- Front support of a floor robot: rolls in a swivelling fork.
- Axle: a fixed steel pin, 3 mm, 11 mm above the floor. Owners take out pin and roller to clear hair.
- Fork pocket, from the roller's centre: ±11.5 mm along the pin, ±11.8 mm fore and aft, 11.8 mm upward. Its upright corners are rounded at 4.5 mm.
- Load up to 10 N, at 0.3 m/s, on tiles, wood and low rugs. It must not mark floors or resist the swivel.
- Wet dust; no lubrication.
- 100,000 a year.

The pin's height fixes the radius at 11 mm. A plain cylinder of that size and 22 mm long would foul the pocket's rounded corners, so the roller is a barrel that falls to 9.1 mm at its edges. The crown also touches a hard floor in the middle only, so there is little scrubbing when the fork swivels.

A barrel of the full 22 mm, 8.8 mm in radius at its ends, would clear the rounded corners by only 0.2 mm, while the pocket lets the roller slide 0.5 mm along its pin, so its edges would rub there. The rim is therefore cut back by 0.8 mm at each end, and the hub is left 22 mm long. Slid fully to one side, the rim still clears the corners by 0.4 mm, and the hub alone meets the fork.

Acetal runs dry on steel and is kind to floors. The load is no issue. The pin bears only on the bore's narrow middle, but once 0.02 mm has worn off there, at least 3 mm of its length carries, and 10 N over 3 × 3 mm is 1.1 MPa.

A solid barrel would sink as it cools, so both ends are cored out to a web of 1.4 mm in the middle. That leaves a rim, 1.6 thick at its edges but 3.6 under the crown, where it can still sink a little, and a hub of 6.2 mm that runs the whole length and keeps the roller square on its pin.

The bore is 3.2 in the middle and opens slightly toward both ends, so the mould's core pins draw out freely. The parting line lies at the crown.

The part in CadQuery (millimetres):

```python
"""Caster roller, about its centre; the pin's axis, level in use, is z here."""

import math
import cadquery as cq

DRAFT = 0.6
LEFT, RIGHT = SIDES = (-1, 1)
ROLLER_R, ROLLER_END_R, ROLLER_W = 11, 8.8, 22
RIM_BACK = 0.8  # the rim ends so far short of the hub, where the crown's radius is 9.1
ROLLER_PIN = 3

half, bore = ROLLER_W / 2, ROLLER_PIN / 2 + 0.1
pocket_r, hub_r, pocket_end = ROLLER_END_R - 1.3, 3.1, 0.7
narrowing = (half - pocket_end) * math.tan(math.radians(DRAFT))

roller = (
    cq.Workplane("XZ")
    .moveTo(bore + 0.12, -half)
    .lineTo(ROLLER_END_R, -half)
    .threePointArc((ROLLER_R, 0), (ROLLER_END_R, half))
    .lineTo(bore + 0.12, half)
    .lineTo(bore, 0)
    .close()
    .revolve(360, (0, 0, 0), (0, 1, 0))
)

for side in SIDES:
    pocket = (
        cq.Workplane("XZ")
        .polyline([
            (hub_r, side * half),
            (pocket_r, side * half),
            (pocket_r - narrowing, side * pocket_end),
            (hub_r + narrowing, side * pocket_end),
        ])
        .close()
        .revolve(360, (0, 0, 0), (0, 1, 0))
    )
    rim_end = (
        cq.Workplane("XY")
        .workplane(offset=side * half)
        .circle(ROLLER_R)
        .circle(6)
        .extrude(-side * RIM_BACK)
    )
    roller = roller.cut(pocket).cut(rim_end)  # so that the hub alone meets the fork

result = roller
```
